- Covers the end of the thumb's root pin on a robot hand, so that gloves and film do not catch in the pin's bore.
- It lies on a flat nylon face. Datum: the pin's axis. The face is a 20 mm circle about it, joined to a straight-sided shoulder 22.6 mm wide, from 4.9 to 10 mm behind the axis.
- The pin's head sits in a 7 mm bore, 0.15 mm below the face. It has a hexagon socket, 2 mm across flats and 1.6 mm deep.
- No working load, only brushing contact.
- It must come off without damage when the pin is serviced, and go back in the same place.
- One a hand, 20 a year.

Nothing loads this part, so it only has to be thin, smooth and easy to place. It is printed in PA12, outer face up, because 20 a year would not pay for a mould.

The plate is 0.8 mm thick. It follows the face as a 19.2 mm disc and a 22.2 mm wide bar, a little inside the edge all round, so no rim stands out to catch.

A screw's head would stand out of so thin a plate. The cap is held by transfer tape and peels off. A peg of 1.8 mm diameter and 1.2 mm length drops into the pin's 2 mm socket and centres it. It reaches 1.05 mm into the socket and stays clear of the bottom. The bar, laid over the shoulder, sets the angle by eye.

The model, in build123d:

```python
"""Yoke cap."""

from collections import namedtuple
from build123d import *

Sleeve = namedtuple("Sleeve", "outside width flange lip")
WIDE_SLEEVE = Sleeve(10, 4, 11.6, 0.8)
Root = namedtuple("Root", "half radius pulley cheek window walls swing sleeve")
THUMB_ROOT = Root(8.3, 10, 8.7, 10, 4.1, 0, 45, WIDE_SLEEVE)
YOKE_HALF = 11.3
YOKE_FRONT = 4.9
YOKE_CAP = 0.8
YOKE_PEG = (1.8, 1.2)
EDGE_BREAK = 0.2
DOWN = (Align.CENTER, Align.CENTER, Align.MAX)

r = THUMB_ROOT.cheek
with BuildPart() as part:
    with BuildSketch():
        Circle(r - 2 * EDGE_BREAK)
        with Locations((-(r + YOKE_FRONT) / 2, 0)):
            Rectangle(r - YOKE_FRONT - 2 * EDGE_BREAK, 2 * (YOKE_HALF - EDGE_BREAK))
    extrude(amount=YOKE_CAP)
    Cylinder(YOKE_PEG[0] / 2, YOKE_PEG[1], align=DOWN)

result = part.part
```
